An 11 kg battery stands in a sheet-metal tray on a mobile robot. Something must lie between them, so that the plastic case neither rattles nor rests on screw heads.

- Tray, inside: 272 x 112 mm, with a 1.5 mm radius where the floor meets the walls.
- Four screw heads stand on the tray's floor, 10.5 mm across and 3.3 mm high, at x ±100 and y ±32 mm from the centre.
- Battery foot: 270 x 110 mm, flat but for two plug recesses, 32.4 x 16.4 mm and 6.4 mm deep, at x ±108 and y 36 mm from the centre.
- It lies loose under the battery and must stay put when the battery is lifted out.
- Indoor temperatures, years of steady load.
- Yearly need: five.

The screw heads set the thickness. They stand 3.3 mm high, so a 5 mm sheet keeps the case 1.7 mm above them. The load hardly matters: 108 N over some 27,000 mm² is 0.004 MPa, so the rubber barely sinks.

I choose EPDM, which ages well and grips both steel and plastic. The pad is cut flat from sheet by laser; five a year don't pay for a punching die.

The outline is 266 x 106 mm with 5 mm corners. That leaves 3 mm to each wall, so the pad lies flat and doesn't climb the tray's inner radius. Four 12 mm holes clear the heads by 0.75 mm all round. The heads stand in these holes and keep the pad in place when the battery is lifted out, so it needs no glue.

The model, in build123d:

```python
"""Battery pad."""

from build123d import *

BATTERY = (270, 110, 100)
BATTERY_Y = -31
TRAY_SCREWS = [(100, BATTERY_Y + y) for y in (-32, 32)]
BATTERY_PAD_T = 5


def both(points):
    """Points on the left side, then their mirror images."""
    return [(side * x, *rest) for side in (1, -1) for x, *rest in points]


def holes(places, d):
    """A sketch of round holes."""
    with BuildSketch() as pattern:
        with Locations(*places):
            Circle(d / 2)
    return pattern.sketch


with BuildPart() as pad:
    with BuildSketch():
        RectangleRounded(BATTERY[0] - 4, BATTERY[1] - 4, 5)
        add(holes(both([(u, v - BATTERY_Y) for u, v in TRAY_SCREWS]), 12), mode=Mode.SUBTRACT)
    extrude(amount=BATTERY_PAD_T)

result = pad.part
```
